A crawler's camera housing ends in a cap that gives its rear camera, rear lamps and cable socket a dry room.

- Datum: the housing's flat rear face, its lid seat and the centre plane.
- The housing offers two M4 threads, 29 mm either side and 0.5 mm above the seat, and a 9 mm wire hole 11 mm below it.
- A rear plate carries the instruments, centred 18.5 mm below the seat. They reach 10 mm forward of its joint. Its M2.5 screws sit 2.8 mm down at ±12 mm, and 34.5 mm down at 0 and ±30 mm.
- A gas valve with a 5.5 mm long M10 × 1 thread and a hexagon head, 14 mm across flats and 7 mm high, must be reachable from the left flank.
- The hull's lid lies 46 mm below the seat when the lift is down. The lift's lower rails then stand beside the cap: their inner faces lie 44 mm either side of the centre plane and their tops 26 mm below the seat, and they reach 20 mm behind the housing's rear face.
- Sewage outside, 1 bar inside; 300 a year.

The cap is milled from 6061 and is 24 mm long, 87 mm wide and 45 mm high. It ends 39 mm below the seat, 7 mm above the hull's lid, and passes each rail with 0.5 mm to spare.

Its room is cut from the rear: 76 × 19 mm and 20 mm deep, over a 4 mm front wall. That leaves 10 mm ahead of the instruments for wires to turn toward the 8 mm hole.

Only a small O-ring round that hole seals the front. At 1 bar it pushes the cap off with about 13 N, so two M4 screws are plenty. They sit above the room, outside the gas, with their heads sunk 9 mm.

The rear plate seals on a 1.5 mm cord round the room, inside all five of its screws. The left wall is 5.5 mm thick, just the length of the valve's thread. The lower corners and the top rear edge are bevelled.

The valve sits 1.5 mm higher than the instruments. Level with them, 18.5 mm below the seat, a corner of its head that ends up pointing down would reach 26.6 mm and strike the left rail by 0.6 mm as the lift closes. Its bore therefore lies 17 mm below the seat, and every corner clears the rail by 0.9 mm.

The part in OpenSCAD (millimetres):

```openscad
// Rear cap.

$fn = 96;
eps = 0.01;

// Rotations that turn z to the way a face looks
LEFT = [0, 90, 0];
FORE = [90, 0, 0];
AFT = [-90, 0, 0];
SIDES = [1, -1];

// M2.5 threads
THREAD = 2.5;
PITCH = 0.45;
TAP_DRILL = 2.05;
// M4 cap screws
CLEARANCE = 4.5;
CAP_HEAD = 7;
GROOVE = [2.1, 1.1];  // 1.5 mm O-ring cord: width and depth of its groove

CROWN_X = 33.5;
CROWN_H = 6;
CROWN_SLOPE = 30;
CROWN_BLEND = 12;
WIRE_WAY_Z = -11;
CAP_X = 43.5;
CAP_L = 24;
CAP_BOTTOM = -39;
CAP_SCREW_SEAT = 15;
CAP_SCREWS = [for (s = SIDES) [s * 29, 0.5]];
CAP_ROOM_X = 38;
CAP_ROOM_Z = [-28, -9];
CAP_ROOM_Y = 4;
VALVE_Y = 11;
VALVE_Z = -17;  // so high that no corner of its head meets the lift's lower rail
REAR_PLATE_SCREWS = [[-12, -2.8], [12, -2.8], [-30, -34.5], [0, -34.5], [30, -34.5]];

function on_y(y, spots) = [for (s = spots) [s[0], y, s[1]]];

// Extrudes a section in (y, z) toward +x.
module across_x(x, length) {
    translate([x, 0, 0]) rotate([90, 0, 90]) linear_extrude(length) children();
}

// Extrudes a section in (x, z) toward -y.
module across_y(y, length) {
    translate([0, y, 0]) rotate([90, 0, 0]) linear_extrude(length) children();
}

module rect(x0, x1, y0, y1, radius) {
    translate([x0 + radius, y0 + radius])
        offset(r = radius)
            square([x1 - x0 - 2 * radius, y1 - y0 - 2 * radius]);
}

// Holes into the face that looks along way.
module holes(points, way, diameter, depth) {
    for (p = points)
        translate(p) rotate(way) translate([0, 0, -depth])
            cylinder(d = diameter, h = depth + eps);
}

// Blind threads, drilled two pitches deeper.
module tapped(points, way, depth) {
    holes(points, way, THREAD, depth);
    holes(points, way, TAP_DRILL, depth + 2 * PITCH);
}

module counterbored(points, way, depth, seat) {
    holes(points, way, CLEARANCE, depth);
    holes(points, way, CAP_HEAD + 0.5, seat);
}

// The section of an O-ring groove that follows the rim of a path.
module seal_ring() {
    difference() {
        offset(delta = GROOVE[0] / 2) children();
        offset(delta = -GROOVE[0] / 2) children();
    }
}

module cap_room(more = 0) {
    rect(-CAP_ROOM_X - more, CAP_ROOM_X + more,
         CAP_ROOM_Z[0] - more, CAP_ROOM_Z[1] + more, 4.5 + more);
}

// The cap's section: a flat top and sloping shoulders over upright flanks; chin bevels the lower corners.
module crown(half_width, bottom, chin, blend) {
    edge = CROWN_H - (half_width - CROWN_X) * tan(CROWN_SLOPE);
    hull() {
        for (s = SIDES)
            translate([s * (CROWN_X - blend * tan(CROWN_SLOPE / 2)), CROWN_H - blend])
                circle(blend);
        polygon([
            [half_width, edge], [half_width, bottom + chin], [half_width - chin, bottom],
            [chin - half_width, bottom], [-half_width, bottom + chin], [-half_width, edge]
        ]);
    }
}

difference() {
    across_y(CAP_L, CAP_L) crown(CAP_X, CAP_BOTTOM, 5, CROWN_BLEND);

    // Bevel along the top's aft edge
    across_x(-CAP_X - eps, 2 * CAP_X + 2 * eps)
        polygon([
            [CAP_L + eps, CROWN_H + eps],
            [CAP_L - 4 - eps, CROWN_H + eps],
            [CAP_L + eps, CROWN_H - 4 - eps]
        ]);

    // Room and its seal
    across_y(CAP_L + eps, CAP_L - CAP_ROOM_Y + eps) cap_room();
    across_y(CAP_L + eps, GROOVE[1] + eps) seal_ring() cap_room(2.3);

    // Wire way and its seal
    holes([[0, 0, WIRE_WAY_Z]], FORE, 8, CAP_L / 2);
    across_y(GROOVE[1], GROOVE[1] + eps)
        seal_ring() translate([0, WIRE_WAY_Z]) circle(d = 11.5);

    counterbored(on_y(CAP_L, CAP_SCREWS), AFT, CAP_L + eps, CAP_L - CAP_SCREW_SEAT);
    tapped(on_y(CAP_L, REAR_PLATE_SCREWS), AFT, 6);
    holes([[CAP_X, VALVE_Y, VALVE_Z]], LEFT, 10, CAP_X - CAP_ROOM_X + 3);  // M10 x 1 for the fill valve
}
```
